A camera's body turns 350° on a ball bearing round this fixed, hollow centre, and its motor drives it by pushing against the same piece. Heights count from the top of the foot's 1.8 mm plate, which has a 15.2 mm hole on the axis and three holes for 2.6 mm screws on a 10 mm radius. The 15 x 24 x 5 bearing, its inner ring 17.9 mm across, sits from 8.1 to 13.1 mm; a disc with three 2 mm screws on a 5 mm radius, and lugs on an 11.4 mm circle, clamps it; two 1.2 mm wires pass up the middle; and an 18-tooth PA6 pinion of module 0.8 and 20° stands 21.6 mm off the axis, from 0.6 to 6.1 mm, for a 2:1 reduction. Beyond 10.9 mm radius, turning parts pass from 6.2 mm up, and beyond 17.8 mm a motor screw in its boss hangs down to 1.4 mm; loads are 30 N down, 4.5 N at the teeth from the motor, and a 1 N m twist on the body, which only the teeth hold short of its end stops; and 20,000 are needed yearly.

A 2:1 reduction from 18 teeth needs a wheel of 36, and 0.8 x (36 + 18)/2 gives the 21.6 mm centres. Wheel and post are one acetal moulding, so no joint lies between them, and the teeth run well against the pinion. Teeth and bearing seat are formed in the same half of the mould, which keeps them concentric.

The wheel is 5.6 mm high, under the passing bosses, and meshes over 5 mm. The tooth stress from the motor is about 4.5/(5 x 0.8 x 0.38) = 3 MPa. If the motor doesn't give way, the 1 N m twist puts 1000/14.4 = 69 N on the teeth and 69/(5 x 0.8 x 0.38) = 45 MPa in them, still under acetal's yield of about 65 MPa. It is cored from below to a 1.6 mm rim and web, with three screw bosses between.

A spigot centres the post in the foot. The bore of 11.4 mm leaves a wall of about 1.5 mm at the bearing seat and holds three small bosses for the clamping disc. The bearing seat is 14.8 mm with nine crush ribs reaching 15.08 mm, so the ribs absorb the moulding's scatter. The 17.4 mm shoulder touches only the inner ring. The post and its three small bosses end at 12.9 mm, 0.2 mm below the top of a full ring. A ring may be up to 0.12 mm narrower than 5 mm, and on a post that ended level at 13.1 mm the disc would then land on the post and not clamp it; here 0.08 mm stays free under the disc even so.

The part in CadQuery (millimetres):

```python
"""Pan post. Hollow post for the pan bearing, with the fixed wheel"""

import math
import cadquery as cq

WALL, DRAFT = 1.8, 1.0
PILOT = 2.05
SMALL_BOSS = 4.2
SMALL_PILOT = 1.6
PLATE_Z = 11.4  # top of the foot's plate
MODULE = 0.8
WHEEL_TEETH = 36
BACKLASH = 0.24
WHEEL_TOP = 17
BEARING_BORE = 15
BEARING_W = 5
BEARING_Z = 19.5
BEARING_TOP = BEARING_Z + BEARING_W
POST_TOP = BEARING_TOP - 0.2  # a ring may be 0.12 narrower, and the disc must still land on it and not on the post
SEAT_PLAY, SEAT_GRIP, SEAT_RIBS = 0.2, 0.08, 9  # the bearing's inner ring has play on its seat, and crush ribs centre it
POST_BORE, SHOULDER_D = 11.4, 17.4
POST_SCREW_R = 10
RETAINER_SCREW_R = 5


def tan(degrees):
    return math.tan(math.radians(degrees))


def polar(radius, degrees):
    return radius * math.cos(math.radians(degrees)), radius * math.sin(math.radians(degrees))


def turn(profile, at=((0, 0),)):
    """Revolves a profile (radius, height) at each place."""
    body = cq.Workplane("XZ").polyline(profile).close().revolve(360, (0, 0), (0, 1)).val()
    return cq.Workplane("XY").pushPoints(at).eachpoint(lambda place: body.moved(place))


def peg(diameter, tip, root, draft=DRAFT):
    """Profile of a boss or pocket that has this diameter at its tip and widens toward its root."""
    return [(0, tip), (diameter / 2, tip), (diameter / 2 + abs(root - tip) * tan(draft), root), (0, root)]


def pilot(diameter, mouth, end):
    """Profile of a drafted pilot hole for a thread-forming screw, which has this diameter 3 mm down."""
    way = math.copysign(1, end - mouth)
    radius = lambda depth: diameter / 2 + (3 - depth) * tan(0.55)
    return [(0, mouth), (radius(0) + 0.3, mouth), (radius(0.3), mouth + 0.3 * way), (radius(abs(end - mouth)), end), (0, end)]


def crush_ribs(diameter, side, root, tip):
    """Half-round ribs with tapered ends, on a post (side 1) or in a bore (side -1), which grip a ring of this diameter."""
    centres = [polar((diameter + side * SEAT_GRIP) / 2 - side * 0.6, 360 * (k + 0.25) / SEAT_RIBS) for k in range(SEAT_RIBS)]
    return turn([(0, root), (0.6, root), (0.6, tip - 0.8), (0.3, tip), (0, tip)], at=centres)


def gear(teeth, bottom, top):
    """Involute spur teeth, pressure angle 20 degrees, one of them on +x."""
    pitch = MODULE * teeth / 2
    base, root, tip = pitch * math.cos(math.radians(20)), pitch - 1.25 * MODULE, pitch + MODULE
    involute = lambda r: math.degrees(math.sqrt(r * r / base**2 - 1) - math.acos(base / r))
    half = lambda r: 90 / teeth - math.degrees(BACKLASH / 4 / pitch) + involute(pitch) - involute(r)
    start = max(base, root + 0.3)
    flank = [start + (tip - start) * f for f in (0, 0.1, 0.3, 0.6, 1)]
    outline = cq.Workplane("XY", origin=(0, 0, bottom)).moveTo(*polar(start, -half(start)))
    for a in (360 * k / teeth for k in range(teeth)):
        b = a + 360 / teeth
        outline = (
            outline.spline([polar(r, a - half(r)) for r in flank[1:]], includeCurrent=True)
            .lineTo(*polar(tip, a + half(tip)))
            .spline([polar(r, a + half(r)) for r in flank[-2::-1]], includeCurrent=True)
            .threePointArc(polar(root, (a + b) / 2), polar(start, b - half(start)))
        )
    return outline.close().extrude(top - bottom)


POST_SCREWS = [polar(POST_SCREW_R, a) for a in (30, 150, 270)]
RETAINER_SCREWS = [polar(RETAINER_SCREW_R, a) for a in (90, 210, 330)]

seat, spigot, inner, web = (BEARING_BORE - SEAT_PLAY) / 2, BEARING_BORE / 2, POST_BORE / 2, WHEEL_TOP - 1.6
post = (
    gear(WHEEL_TEETH, PLATE_Z, WHEEL_TOP)
    .cut(turn([(0, PLATE_Z), (11.8, PLATE_Z), (11.7, web), (0, web)]))
    .union(turn([(0, PLATE_Z - WALL), (spigot - 0.4, PLATE_Z - WALL), (spigot - 0.05, PLATE_Z - WALL + 0.4), (spigot + 0.05, web), (SHOULDER_D / 2, WHEEL_TOP), (SHOULDER_D / 2, BEARING_Z),
                 (seat, BEARING_Z), (seat, POST_TOP - 0.4), (seat - 0.4, POST_TOP), (0, POST_TOP)]))
    .union(crush_ribs(BEARING_BORE, 1, BEARING_Z, BEARING_TOP - 0.5))
    .union(turn(peg(5.6, PLATE_Z, web), at=POST_SCREWS))
    .cut(turn([(0, PLATE_Z - WALL), (inner + 0.1, PLATE_Z - WALL), (inner, web), (inner + 0.16, BEARING_TOP), (0, BEARING_TOP)]))
    .union(turn(peg(SMALL_BOSS - 0.2, POST_TOP, web), at=RETAINER_SCREWS))
    .cut(turn(pilot(SMALL_PILOT, POST_TOP, web), at=RETAINER_SCREWS))
    .cut(turn(pilot(PILOT, PLATE_Z, WHEEL_TOP), at=POST_SCREWS))
)

result = post
```
